- The manta's tail on a floating toy: decoration that children will grab.
- Datum: axis of a screw boss, on the seam between two hull shells; y points aft.
- The boss is 4 mm across and comes down from the upper shell to z −1.2, where it meets the lower shell.
- The tail leaves the hull through a round hole, 2.8 mm across, from about y 7 to y 9.5.
- Foam fills the hull from 4.6 mm ahead of the boss.
- It may stick out up to 50 mm behind the hull.
- Load: a 70 N pull straight aft. It must not poke anyone, and it gets bent in the parcel.
- Pool and sea water, sun; 50,000 a year.

A stiff tail would poke or snap, so this one is injection moulded in soft TPU. It needs no fastener: the boss comes down through an eye, and the shells close round the root.

The eye is 6.8 mm across and 2.2 thick, with a 4.1 mm hole. Its two sides have 5.9 mm² between them, so 70 N gives 12 MPa. The 2.8 mm root, with 6.2 mm², sees about the same, so neither is the weak link.

Outside the hull the tail tapers over 28 mm to a rounded 2 mm tip, whose 3.1 mm² take 70 N at 22 MPa, under the 35 MPa or so that the TPU bears. A finer tip would look better but costs strength: with one of 0.8 mm, the last 11 mm or so would be thinner than 1.6 mm, where 70 N exceeds about 35 MPa. At that tip, with 0.5 mm², it would come to about 139 MPa, four times what the TPU bears, and a child might be left holding a small torn-off piece. The look doesn't excuse that.

The mould parts along the tail's length, with the gate on the hidden eye.

The model, in FreeCAD:

```python
"""Tail. Origin in the eye that the stern screw's boss passes through."""

import FreeCAD as App
import Part
from FreeCAD import Vector

STERN_Y = 75.5
M2 = dict(d=2, pilot=1.6, clear=2.2, boss=4, well=4.4)
TAIL_EYE_Y = 66
TAIL_L, TAIL_ROOT, TAIL_TIP = 28, 2.8, 2  # under 1.6 mm the tip would tear at 70 N
TAIL_EYE_D, TAIL_EYE_T = 6.8, 2.2

root = STERN_Y - TAIL_EYE_Y
outline = Part.makePolygon([
    Vector(0, root + TAIL_L, 0),
    Vector(0, 0, 0),
    Vector(TAIL_ROOT / 2, 0, 0),
    Vector(TAIL_ROOT / 2, root, 0),
    Vector(TAIL_TIP / 2, root + TAIL_L - TAIL_TIP / 2, 0),
])
tip = Part.makeCircle(TAIL_TIP / 2, Vector(0, root + TAIL_L - TAIL_TIP / 2, 0), Vector(0, 0, 1), 0, 90)
profile = Part.Face(Part.Wire(outline.Edges + [tip]))
tail = profile.revolve(Vector(0, 0, 0), Vector(0, 1, 0), 360)
tail = tail.cut(Part.makeBox(
    TAIL_EYE_D, TAIL_EYE_D + 1, TAIL_ROOT + 1,
    Vector(-TAIL_EYE_D / 2, -(TAIL_EYE_D + 1) / 2, -(TAIL_ROOT + 1) / 2),
))

base = Vector(0, 0, -TAIL_EYE_T / 2)
eye = Part.makeCylinder(TAIL_EYE_D / 2, TAIL_EYE_T, base)
eye = eye.fuse(Part.makeBox(
    TAIL_ROOT, TAIL_EYE_D / 2 + 0.8, TAIL_EYE_T,
    Vector(-TAIL_ROOT / 2, 0, -TAIL_EYE_T / 2),
))
eye = eye.cut(Part.makeCylinder(M2["boss"] / 2 + 0.05, TAIL_EYE_T, base)).removeSplitter()

result = tail.fuse(eye).removeSplitter()
Part.show(result)
```
